Two opposed jaws hold an M3 x 8 screw (head 5.6 mm) under the bit of our fastening robot, until the bit pushes it out between them. Design one jaw; both are the same, 400 a year.

Datum is the screw's axis. The jaw swings on a 2 mm pin 8.5 mm from it, in a slot 10.2 mm wide. The slot's floor is 4.5 mm from the axis, and its top is 19 mm above the pin. From 8 to 21 mm below the pin, the nozzle has a flat 6 mm from the axis to rest against. The nozzle's spout is 9 mm wide and ends 26 mm below the pin.

A spring, 4.5 mm outside, pushes outward 12 mm above the pin, with 11 N shut and 16 N as a head passes. Its seat in the nozzle is 3.5 mm from the axis, and it is 6 mm long when the jaw is shut. The bit can push with 100 N. If the head comes down on a box that is out of its nest, its drive presses the jaws' tips upward with up to 600 N. From 11 mm below the pin downward, a box wall stands 12 mm from the axis.

Every screw head scrapes through the mouth, so the jaw is hardened O1, ground and blackened. It is milled with spare metal on the mating face. The screw's pocket can then be drilled as a whole hole before the jaw is cut back to half.

The arm is 10 mm wide, 0.1 mm clear on each side of the slot. Its inner face lies 6 mm from the axis and shuts against the nozzle's flat, so the nozzle centres the pair.

Below the spout the jaw reaches in to the axis. A funnel leads to a 6.2 mm pocket for the head, then a cone and a 3.2 mm mouth for the shank. To pass, a head must spread each jaw by √(2.8² - 1.6²) = 2.3 mm, 34 mm below the pin: 3.9 degrees. The arm's top meets the slot's floor only at 5.4.

The outside tapers to 4 mm at the tip and stays inside the wall when open. A 4.8 mm pocket, 3.5 mm deep, holds the spring, and the pin's eye is 2.3 mm.

The arm is thinnest beside the spout's end: 2 mm by 10. Should one jaw take the whole 600 N at the axis, 6.9 mm from the middle of this neck, the stress is 600 × 6.9 / (10 × 2² / 6) + 600 / 20 = 650 MPa. Hardened O1 yields at about 1500, so the neck holds.

The part in CadQuery (millimetres):

```python
"""Jaw, shut. Z is the screw's axis, pointing up; its zero lies 23 above the pin."""

import cadquery as cq

DRILL_POINT = 0.3  # height of a 118 degree point, in diameters

NOZZLE_CHEEK = 11
WING_HALF = 6
SCREW_WAY = 6.2
JAW_HALF = 5
JAW_PIVOT = (8.5, -23)
JAW_EYE = 2.3
JAW_BACK, JAW_TOP, JAW_KNEE, JAW_HIP, JAW_TIP = WING_HALF, -7, -30, (9, -45), (4, -62)  # each jaw shuts against the nozzle, which centres the pair
JAW_THROAT, JAW_FUNNEL, JAW_CONE, JAW_MOUTH = -50, 7.4, -56, 3.2
JAW_SPRING_Z = -11
JAW_POCKET = (4.8, 3.5)

side_view = [
    (JAW_BACK, JAW_TOP),
    (NOZZLE_CHEEK, JAW_TOP),
    (NOZZLE_CHEEK, JAW_KNEE),
    JAW_HIP,
    JAW_TIP,
    (0, JAW_TIP[1]),
    (0, JAW_THROAT),
    (JAW_BACK, JAW_THROAT),
]
jaw = (
    cq.Workplane("YZ")
    .polyline(side_view)
    .close()
    .extrude(JAW_HALF, both=True)
    .edges(cq.selectors.NearestToPointSelector((0, NOZZLE_CHEEK, JAW_TOP)))
    .fillet(1)
    .edges(cq.selectors.NearestToPointSelector((0, JAW_BACK, JAW_THROAT)))
    .fillet(2.2)
)

throat = (
    cq.Workplane("XZ")
    .polyline([
        (0, JAW_TIP[1]),
        (JAW_MOUTH / 2, JAW_TIP[1]),
        (JAW_MOUTH / 2, JAW_CONE - DRILL_POINT * (SCREW_WAY - JAW_MOUTH)),
        (SCREW_WAY / 2, JAW_CONE),
        (SCREW_WAY / 2, JAW_THROAT - (JAW_FUNNEL - SCREW_WAY) / 2),
        (JAW_FUNNEL / 2, JAW_THROAT),
        (0, JAW_THROAT),
    ])
    .close()
    .revolve(360, (0, 0), (0, 1))
)
eye = cq.Workplane("YZ").center(*JAW_PIVOT).circle(JAW_EYE / 2).extrude(JAW_HALF, both=True)
pocket = (
    cq.Workplane("XZ", origin=(0, JAW_BACK, JAW_SPRING_Z))
    .circle(JAW_POCKET[0] / 2)
    .extrude(-JAW_POCKET[1])
)

result = jaw.cut(throat).cut(eye).cut(pocket)
```
